A robotic lawn mower charges at 6 A through two contacts on its back, each touched from above by a sprung plate in its station; this is one contact, 4,000 a year. The plate makes contact 319 mm above the lawn. The contact stands at 292 mm on a bonded seal 11 mm across, and an M6 stud rises 9.6 mm into it. It must take a spanner, and it stays out in rain and wet grass all season.

Station and seal fix the height at 27 mm, so what remains is to carry current, hold on the stud and stay clean. Brass C360 conducts well and is quick to turn, and nickel plating keeps the contact face from tarnishing.

The post is turned from 18 mm hexagon bar. The lowest 9 mm keep the bar's faces for the spanner, which saves any milling. Above them it is turned to 17.6 mm, taking off only what the flats require, so the plate meets a broad round top. A 0.8 mm chamfer lets the plate slide on without catching.

The M6 thread is 14.5 mm deep. The stud fills 9.6 mm of it, 1.6 times its diameter, and can't bottom before the seal is tight. The hole is blind, so no water reaches the stud from above.

The part in FreeCAD (millimetres):

```python
"""Charging post, upright; z = 0 is its foot on the seal, 292 mm above the lawn."""

import math
import FreeCAD as App
import Part
from FreeCAD import Vector

POST_HEX, POST_HEX_H, POST_D, POST_H, POST_TAP = 18, 9, 17.6, 27, 14.5

corner = POST_HEX / 2 / math.cos(math.radians(30))
points = [Vector(corner * math.cos(math.radians(60 * k)), corner * math.sin(math.radians(60 * k)), 0) for k in range(6)]
hexagon = Part.Face(Part.makePolygon(points + points[:1])).extrude(Vector(0, 0, POST_HEX_H))

barrel = Part.makeCylinder(POST_D / 2, POST_H - 0.8 - POST_HEX_H, Vector(0, 0, POST_HEX_H))
rim = Part.makeCone(POST_D / 2, POST_D / 2 - 0.8, 0.8, Vector(0, 0, POST_H - 0.8))
dimple = Part.makeCone(0, 1.5, 1.5, Vector(0, 0, POST_H - 1.5))

# M6 for the stud, with the tap drill's end beyond it
thread = Part.makeCylinder(3, POST_TAP).multiFuse([
    Part.makeCylinder(2.5, 1.6, Vector(0, 0, POST_TAP)),
    Part.makeCone(2.5, 0, 0.9, Vector(0, 0, POST_TAP + 1.6)),
])

post = hexagon.multiFuse([barrel, rim]).removeSplitter()
post = post.cut(dimple).cut(thread)

result = post.removeSplitter()
Part.show(result)
```
